We need the left-hand beam of a rover's suspension, five a year. It rocks on a pivot at its middle and holds a leg at each end. Take the pivot as datum, x along the beam, z up; both ends are alike.

The pivot housing has a 28 mm barrel that passes right through, and a 35 mm square flange with four M3 screws on a 25 mm square. A plate of the same outline lies on the inner face.

Each leg is a channel, 30.6 mm inside, that straddles the beam and slopes down at 45°. Its inner bends begin on the line x + z = 144 mm. Three 7 mm pins hold it at (128.3, 3.0), (141.0, -9.7) and (115.6, -9.7).

Motor leads come up each leg, enter the beam's end and must leave inward before the pivot, through grommets for 16 mm holes with 2.5 mm lips.

Worst loads at the pivot: 27 N·m sideways together with 20 N·m of twist when a wheel is pushed, and 15 N·m vertically when someone leans on the rover.

The beam has to be stiff both ways and hollow for the leads, so I use 6061-T6 rectangular tube, 30 x 35 x 1.5 mm. It matches the 35 mm flange and leaves the legs 0.6 mm to slip over.

The weak place is the 28 mm pivot hole. Sideways, the section there keeps about 610 mm³, so 27 N·m gives 44 MPa against a yield of about 240 MPa. Beside the hole, where the tube is closed, twist gives 20,000/2,860 = 7 MPa.

The ends are mitred at 45° along the legs' bend line, so the tube never rides on a bend. The lower tip is cut back to 153 mm to let the leads in.

Grommet holes sit 36 mm each side of the pivot, in the inner wall only. The plate ends at 17.5 mm and a grommet's lip reaches 10.5 mm, which leaves 8 mm between them.

The tube is sawn to length and all holes are milled. The pin holes are finished by reaming with the legs in place.

The part in FreeCAD (millimetres):

```python
"""Left rocker beam."""

import math
import FreeCAD as App
import Part
from FreeCAD import Vector

BOGIE_X, BOGIE_DROP = 228, 108  # rocker pivot to bogie pivot
CLEARANCE = {3: 3.4, 4: 4.5}
TUBE_H, TUBE_WALL, TUBE_R = 35, 1.5, 0.5
BEAM_W = 30
GROMMET_HOLE = 16
LEG_ANGLE = 45
LEG_T, LEG_BEND_R = 2.5, 2.5
LEG_WEB = 22  # pivot to the outside of the web
KNEE_ALONG, KNEE_ACROSS, KNEE_PITCH = 149, 8, 18
KNEE_PATTERN = [(0, 0), (-KNEE_PITCH, 0), (0, -KNEE_PITCH)]
KNEE_SCREWS = [(KNEE_ALONG + x, KNEE_ACROSS + z) for x, z in KNEE_PATTERN]
PIN_D = 7


def on_leg(along, across):
    """A point of the front leg as (x, z) from the rocker pivot."""
    c, s = math.cos(math.radians(LEG_ANGLE)), math.sin(math.radians(LEG_ANGLE))
    return BOGIE_X - along * c + across * s, along * s + across * c - BOGIE_DROP


MITRE_X = BOGIE_X - BOGIE_DROP + (LEG_WEB - LEG_T - LEG_BEND_R) / math.sin(math.radians(LEG_ANGLE))
BEAM_END = 153  # the tip is cut back for the leads
HARNESS_X = 36  # the grommets of the left beam
FLANGE_SCREWS = 25
FLANGE_HOLES = [(i * FLANGE_SCREWS / 2, j * FLANGE_SCREWS / 2) for i, j in ((-1, -1), (-1, 1), (1, 1), (1, -1))]
BARREL_D = 28


def tube(width, length):
    outer = Part.makeBox(length, width, TUBE_H, Vector(-length / 2, -width / 2, -TUBE_H / 2))
    corners = [e for e in outer.Edges if abs(e.Length - length) < 1e-6]
    outer = outer.makeFillet(TUBE_R, corners)
    inner = Part.makeBox(
        length,
        width - 2 * TUBE_WALL,
        TUBE_H - 2 * TUBE_WALL,
        Vector(-length / 2, -width / 2 + TUBE_WALL, -TUBE_H / 2 + TUBE_WALL),
    )
    return outer.cut(inner)


def cross_hole(x, z, diameter):
    """A cutter through both sides of the beam."""
    return Part.makeCylinder(diameter / 2, 2 * BEAM_W, Vector(x, -BEAM_W, z), Vector(0, 1, 0))


KNEE_HOLES = [(end * x, z) for end in (-1, 1) for x, z in (on_leg(*screw) for screw in KNEE_SCREWS)]
grommet_x = HARNESS_X
grommet_hole = GROMMET_HOLE

rise = TUBE_H / 2
beam = tube(BEAM_W, 2 * BEAM_END)

cutters = []
for end in (-1, 1):
    corners = [(MITRE_X + rise, -rise), (MITRE_X + rise, rise), (MITRE_X - rise, rise)]
    points = [Vector(end * x, -BEAM_W, z) for x, z in corners]
    mitre = Part.Face(Part.makePolygon(points + points[:1]))
    cutters.append(mitre.extrude(Vector(0, 2 * BEAM_W, 0)))
cutters.append(cross_hole(0, 0, BARREL_D))
cutters += [cross_hole(x, z, CLEARANCE[3]) for x, z in FLANGE_HOLES]
cutters += [cross_hole(x, z, PIN_D) for x, z in KNEE_HOLES]
for x in (-grommet_x, grommet_x):
    cutters.append(Part.makeCylinder(grommet_hole / 2, BEAM_W, Vector(x, 0, 0), Vector(0, 1, 0)))

for cutter in cutters:
    beam = beam.cut(cutter)

result = beam.removeSplitter()
Part.show(result)
```
